Two drawers of a workshop cabinet hold tools, up to 10 kg spread in each. We need their boxes without the fronts: 20 a year. Datum: the drawer front's top edge and outer face; y back, z up.

- A steel front, 1.5 mm thick, is welded on and closes the box, so the box begins at y 1.5.
- The opening is 522 mm wide. On each side runs a ball slide, 12.7 mm thick and 35 mm high, centred on z -33, with M4 threads at y 60 and 360.
- The slide's other half is screwed to the cabinet through a 10 mm hole at y 420 with the drawer out; a screwdriver must pass there.
- A lock bar stands at y 538.
- A steel catch, 20 mm wide, is welded under the floor at x 162, y 500 to 544, and hooks up behind it.
- The next drawer's box begins at z -212.
- Oily tools, daily use.

One blank of 1 mm steel sheet makes the floor, both sides and the back with three folds; the welded front closes the fourth side. Laser and press brake suit 20 a year without tooling.

The slides fix the outside width: 522 - 2 × 12.7 = 496.6 mm. The box is 528 mm long and its back stands at y 529.5, 8.5 mm before the lock bar. The sides are 150 mm deep, from z -12 to -162, which leaves 50 mm to the next box for the catch and for tools that stand proud.

The back is 3 mm narrower on each side and folds up behind the sides' ends, so the brake has room at the corners. That leaves 2 mm gaps there.

Each side has 4.5 mm holes for the slide's screws and the 10 mm hole for the driver. Under 100 N spread out, the floor dishes by at most 5 mm (0.044 qa⁴/Et³), which I accept.

Hands reach over the top edges of the sides and back every day, and 1 mm sheet is sharp from the laser. So the blank's outline is broken by 0.3 mm on both faces before it is folded. That leaves 0.4 mm of flat edge, which also stands against the front for its weld.

CAD program (CadQuery, mm):

```python
"""Deep tray. x 0 is its middle; z 0 is the top edge of its sides, 12 below the front's top edge."""

import cadquery as cq

CLEAR = {3: 3.4, 4: 4.5, 5: 5.5, 6: 6.6, 8: 9, 10: 11}
EDGE_BREAK = 0.3  # on both faces of the blank's outline, before it is folded
CABINET_W = 604
CABINET_D = 570
POST = 40
SKIN = 1
POST_X = CABINET_W / 2 - SKIN - POST / 2
POST_Y = (POST / 2, CABINET_D - POST / 2)
OPENING = POST_X - POST / 2
FRONT_T = 1.5
TRAY_L = 525
TRAY_DEEP = 150
RUNNER_W = 12.7
RUNNER_TRAVEL = 400
RUNNER_DROP = 21
TRAY_SCREWS = (60, 360)
ACCESS_D = 10
TRAY_HALF, ACCESS_Y = OPENING - RUNNER_W, POST_Y[0] + RUNNER_TRAVEL


def block(width, length, height, y, z, bends, radius):
    """A block centred on x, from y and z up, with its bend edges rounded."""
    return (
        cq.Workplane("XY", origin=(0, y, z))
        .box(width, length, height, centered=(True, False, False))
        .edges(bends)
        .fillet(radius)
    )


def rim_edges(faces):
    edges = [edge for face in faces for edge in face.Edges()]
    return [edge for edge in edges if sum(edge.isSame(other) for other in edges) == 1]


depth = TRAY_DEEP

back = FRONT_T + TRAY_L

# floor and sides
bends = "|Y and <Z"
tray = block(2 * TRAY_HALF, TRAY_L, depth, FRONT_T, -depth, bends, 2 * SKIN).cut(
    block(2 * (TRAY_HALF - SKIN), TRAY_L, depth - SKIN, FRONT_T, SKIN - depth, bends, SKIN)
)

# back, folded up from the floor
bend = "|X and >Y and <Z"
back_w = 2 * (TRAY_HALF - 3 * SKIN)
back_wall = block(back_w, 3 * SKIN, depth - 4, back, -depth, bend, 2 * SKIN).cut(
    block(back_w, 2 * SKIN, depth - 4 - SKIN, back, SKIN - depth, bend, SKIN)
)
tray = tray.union(back_wall)

cut_faces = tray.faces("%PLANE").filter(lambda f: f.Area() < 2 * SKIN * TRAY_L).vals()  # one sheet thick
tray = tray.newObject(rim_edges(cut_faces)).chamfer(EDGE_BREAK)

# runner screws and the access holes, through both sides
screws = (
    cq.Workplane("YZ")
    .pushPoints([(y, -RUNNER_DROP) for y in TRAY_SCREWS])
    .circle(CLEAR[4] / 2)
    .extrude(OPENING, both=True)
)
access = (
    cq.Workplane("YZ")
    .center(ACCESS_Y, -RUNNER_DROP)
    .circle(ACCESS_D / 2)
    .extrude(OPENING, both=True)
)

result = tray.cut(screws).cut(access)
```
